A stair climber rolls on two small sprung wheels when it is empty. Each wheel trails on an arm outside the side rail, while its spring pulls on a lever inside the rail. This shaft passes through the rail and makes arm and lever turn as one.

Distances are from the machine's middle plane:
- Rail bore: 22 mm in diameter, from 84.5 to 151.5 mm, aluminium
- Arm: 8 mm steel plate, from 152 to 160 mm
- Lever: 8 mm steel plate, from 76 to 84 mm
- Washer between lever and nut: 30 mm in diameter, 2.5 mm thick, from 73.5 to 76 mm
- Wheel axle 66 mm from the shaft's axis
- Load: at most half of the 83 kg machine, 410 N at the wheel, or 27 N m of twist
- Swing of 35 degrees, slow and occasional
- The lever can go on only after the shaft is in the rail.

The yearly quantity is 600.

One end can be permanent and the other has to come apart. The arm is welded on, so the steel must weld well: S355. The lever goes on from inside the rail, over a 16 mm square that passes the twist without a key.

An M10 bolt through the whole shaft draws the lever against the square's shoulder. The shaft ends 0.3 mm inside the lever's face, so the bolt clamps the lever and not the shaft's end. Its nut is only 16 mm across flats, no wider than the square, so the 30 mm washer must carry the pull to the lever.

The bearing part is 21.94 mm in diameter and turns greased in the 22 mm bore over 67 mm, so it needs no bush. A 28 mm head outside the arm locates it for welding and seats the bolt.

The square is weakest. Counted as a 16 mm round with its 10.5 mm hole, it sees 27,000 / 655 = 41 MPa. The shaft is turned and drilled, then the square is milled.

The model, in FreeCAD:

```python
"""Wheel shaft. Hollow; its bolt draws the lever onto the square. It turns greased in the rail. z is the distance from the middle."""

import FreeCAD as App
import Part
from FreeCAD import Vector

ARM_Y = 76
PLAY = 0.06
WHEEL_ARM_Y, WHEEL_ARM_T, WHEEL_HEAD_Y = 152, 8, 170
WHEEL_LEVER_T = 8
WHEEL_SQUARE = 16
WHEEL_SHAFT_D = 22


def stepped(start, steps, edge=0.5):
    """A shaft along z: steps are (diameter, where it ends). Both ends have a chamfer."""
    cylinders, z = [], start
    for d, end in steps:
        cylinders.append(Part.makeCylinder(d / 2, end - z, Vector(0, 0, z)))
        z = end
    body = cylinders[0].multiFuse(cylinders[1:]).removeSplitter().Solids[0]
    rims = [e for e in body.Edges
            if isinstance(e.Curve, Part.Circle)
            and min(abs(e.CenterOfMass.z - start), abs(e.CenterOfMass.z - z)) < 1e-4]
    return body.makeChamfer(edge, rims)


shaft = stepped(ARM_Y + 0.3, [(WHEEL_SHAFT_D - PLAY, WHEEL_ARM_Y + WHEEL_ARM_T), (28, WHEEL_HEAD_Y)])
shaft = shaft.cut(Part.makeCylinder(10.5 / 2, WHEEL_HEAD_Y + 1))

around = Part.makeCylinder(WHEEL_SHAFT_D, WHEEL_LEVER_T, Vector(0, 0, ARM_Y))
square = Part.makeBox(WHEEL_SQUARE, WHEEL_SQUARE, WHEEL_LEVER_T + 2,
                      Vector(-WHEEL_SQUARE / 2, -WHEEL_SQUARE / 2, ARM_Y - 1))
shaft = shaft.cut(around.cut(square))

result = shaft.removeSplitter()
Part.show(result)
```
